Slings must be able to lift a complete 6500 kg crusher at four points. Each point sits in the corner between a side wall and the level flange that stands out 139.7 mm from the wall's top edge. The wall's outer face and the flange's underside are your datums.

The point stands within 31 mm of the flange's end, so that the sling can rise past it. The sling is a rope of up to 30 mm. It should lie about 86 mm out from the wall, and must not slip outward when it goes slack. Count on only two of the four points carrying: 32 kN each, upward.

The flange is too wide for a shackle round it. We need 240 a year, and they stay on the machine outdoors.

The sling pulls up, so the hook is an inverted one: a notch that opens downward, with its crown 34 mm under the flange. The load presses the plate against the flange instead of tearing it off.

It is cut from 25.4 mm S235 plate, with no bending or drilling, and welded to wall and flange. The crown has a radius of 16 for the 30 mm rope. That radius lies across the rope, though: the rope bends upward over the plate's two edges, and square ones could cut it under load. So both are ground to a radius of 12 mm, round the crown and down the tip; toward the heel's foot the rounding runs out. The rope then lies on what is nearly a half-round bar of 25.4 mm.

That is still a tight bend. An edge spares a rope fully only if its radius is at least the rope's diameter, here 30 mm, but that takes a crown 60 mm thick, and there are only 31 to the flange's end. Round a bar of its own diameter, a steel wire rope keeps about half its strength. The sling's eye has two parts, though, with 16 kN in each. A sling that carries 32 kN with a factor of 5 breaks at 160 kN, and half of that is still 5 × 16 kN. A 30 mm rope is thicker than the bar and loses more, but it breaks at over 500 kN: with only a quarter left, it holds 125 / 16 = 7.8 times its load. This counts on steel wire rope. The bend leaves a lasting set in the eye, so look there for broken wires before each lift.

On one side of the hook the sling's eye rises past the flange's end, which can stand 31 − 25.4 = 5.6 mm farther out than the plate. On the other it rises round the flange's outer edge. Both edges are square, and need an edge guard. The notch widens to about 52 mm at its mouth, so the rope goes in easily. The outer tip reaches down to 82 mm and keeps a slack rope from slipping outward until it has sunk 82 − 34 = 48 mm. Below that nothing holds it, so every rope must be seen to sit in its crown before the load is taken up.

The plate is 170 mm deep along the wall, but only 47 beside the notch, and of these the rounding leaves 38 at least 19 mm thick. Even without the flange's help, and counting only that much, bending there is 32 000 × 16 / (19 × 38² / 6) = 112 MPa, half the yield point of 225. The outer edge ends flush with the flange at 139.7. Both faces are alike, so the same piece serves all four corners.

The part in OpenSCAD (millimetres):

```openscad
// Lifting hook.

$fn = 96;

T25 = 25.4;
RIB_W = 139.7;
HOOK_H = 170;
HOOK_HEEL = 48;
HOOK_TIP_H = 82;
HOOK_TIP_W = 24;
HOOK_THROAT = [86, -50];
HOOK_R = 16;
ROPE_EDGE_R = 12;  // on both edges of the crown and tip, over which the rope bends upward

function polar(length, angle, start = [0, 0]) =
    start + length * [cos(angle), sin(angle)];

// the plate's outline, with crown and tip set back from the rope
function outline(back) = concat(
    [
        [RIB_W - HOOK_TIP_W + back, -HOOK_TIP_H],
        [RIB_W, -HOOK_TIP_H],
        [RIB_W, 0],
        [0, 0],
        [0, -HOOK_H],
        [HOOK_HEEL, -HOOK_H]
    ],
    // throat arc, from the heel side over the crown to the tip side
    [for (angle = [170 : -360 / $fn : 20]) polar(HOOK_R + back, angle, HOOK_THROAT)]
);

// [set back, height] through the plate: one rounded edge, then its mirror image
edge = [for (angle = [0 : 7.5 : 90]) ROPE_EDGE_R * [1 - sin(angle), 1 - cos(angle)]];
layers = concat(edge, [for (k = [len(edge) - 1 : -1 : 0]) [edge[k][0], T25 - edge[k][1]]]);

count = len(outline(0));
top = (len(layers) - 1) * count;

// the outlines are stacked, and joined by triangles
polyhedron(
    points = [for (layer = layers) for (p = outline(layer[0])) [p[0], p[1], layer[1]]],
    faces = concat(
        [[for (i = [0 : count - 1]) i]],
        [[for (i = [count - 1 : -1 : 0]) top + i]],
        [for (k = [0 : count : top - count]) for (i = [0 : count - 1])
            let (a = k + i, b = k + (i + 1) % count)
            for (face = [[a, a + count, b + count], [a, b + count, b]]) face]
    )
);
```
